A servo motor stands upright on a gantry slide and turns a belt pulley below through a coupling; this part joins motor, pulley shaft and the 12 mm plate they stand on. Taking the shaft's axis and the plate's top as datum, four M5 screws come up through the plate on 26 × 42 mm, in slots that let this part shift 1.5 mm each way to tension the belt. The plate's hole for the shaft is 25 mm wide, and the shaft carries two 37 × 12 mm ball bearings with a 7 mm spacer between them, starting at z 0. The coupling, 32 mm in diameter, fills z 37 to 71 and has clamp screws 6 mm from each end that need a key from the back. The motor has a 60 mm square flange, a 50 mm pilot, four M5 on a 70 mm circle and a 30 mm shaft that must end inside the coupling. Belt pull loads the lower bearing with 890 N and the upper with 650 N; a cable clamp needs one M4 at the back, x −5, z 19. We build 60 a year.

Motor and bearings must share one axis, so a single block carries both bores. It is milled from 6061-T6, 60 mm square like the motor's flange and 84 mm high. At that height the motor shaft ends at z 54, inside the coupling and 2 mm above a pulley shaft that stops at z 52.

The lower bore is 37 mm and 31.1 mm deep for a 31 mm stack of bearings and spacer. The outer rings are thus kept between the plate and a thin floor with 0.1 mm of room, and need no cover. A 25 mm hole in that floor lets the shaft through.

Above z 34 a 50 mm bore takes the motor's pilot and leaves 9 mm of air round the coupling. The sides are 5 mm at their thinnest, while the corners keep enough metal for the motor's M5 threads. Two 10 mm holes in the back, at z 43 and 65, are level with the coupling's clamp screws. These lie about 11.5 mm beside the shaft's axis, so the coupling is turned until the key reaches them at a slant of some 25°.

The model, in CadQuery:

```python
"""Motor mount."""

import math
import cadquery as cq

LEAD_IN = 0.5
MOTOR = 60
PILOT_D = 50
BOLT_CIRCLE = 70
BOLT_SQUARE = BOLT_CIRCLE * math.cos(math.radians(45))
MOUNT_H = 84
MOUNT_FLOOR = 34
MOUNT_SCREWS = (26, 42)
SHAFT_WAY = 25
BEARING_D = 37
BEARING_W = 12
SPACER_L = 7
COUPLING_L = 34
COUPLING_Z = 37
MOTOR_CLAMP_AT = (-5, 19)
BOTH = (-1, 1)
THREAD_PITCH = {3: 0.5, 4: 0.7, 5: 0.8, 6: 1, 8: 1.25}
TAP_DRILL = {3: 2.5, 4: 3.3, 5: 4.2, 6: 5, 8: 6.8}


def tapped(body, size, side, points, depth):
    pilot_depth = depth + 3 * THREAD_PITCH[size]
    return (
        body.copyWorkplane(side)
        .pushPoints(points).hole(size, depth)
        .pushPoints(points).hole(TAP_DRILL[size], pilot_depth)
    )


def grid(dx, dy):
    """The corners of a rectangle about the origin."""
    return [(i * dx / 2, j * dy / 2) for i in BOTH for j in BOTH]


BEARING_STACK = 2 * BEARING_W + SPACER_L
BEARING_BORE_L = BEARING_STACK + 0.1

UP = cq.Workplane("XY", origin=(0, 0, MOUNT_H))
DOWN = cq.Workplane(cq.Plane(origin=(0, 0, 0), xDir=(1, 0, 0), normal=(0, 0, -1)))
BACK = cq.Workplane("ZX", origin=(0, MOTOR / 2, 0))  # local x is the height

mount = (
    cq.Workplane("XY")
    .box(MOTOR, MOTOR, MOUNT_H, centered=(True, True, False))
    .edges("|Z").fillet(3)
    .copyWorkplane(UP).pushPoints([(0, 0)]).hole(PILOT_D, MOUNT_H - MOUNT_FLOOR)
    .copyWorkplane(DOWN).pushPoints([(0, 0)]).hole(BEARING_D, BEARING_BORE_L)
    .copyWorkplane(UP).pushPoints([(0, 0)]).hole(SHAFT_WAY, MOUNT_H)
)
# The bores have the largest circles in the end faces
mount = mount.faces(">Z").edges(cq.selectors.RadiusNthSelector(-1)).chamfer(LEAD_IN)
mount = mount.faces("<Z").edges(cq.selectors.RadiusNthSelector(-1)).chamfer(LEAD_IN)

# motor
mount = tapped(mount, 5, UP, grid(BOLT_SQUARE, BOLT_SQUARE), 10)
# top plate
mount = tapped(mount, 5, DOWN, grid(*MOUNT_SCREWS), 9)
# cable clamp
mount = tapped(mount, 4, BACK, [(MOTOR_CLAMP_AT[1], MOTOR_CLAMP_AT[0])], 7)
# coupling key
mount = (
    mount.copyWorkplane(BACK)
    .pushPoints([(COUPLING_Z + z, 0) for z in (6, COUPLING_L - 6)])
    .hole(10, 7)
)

result = mount
```
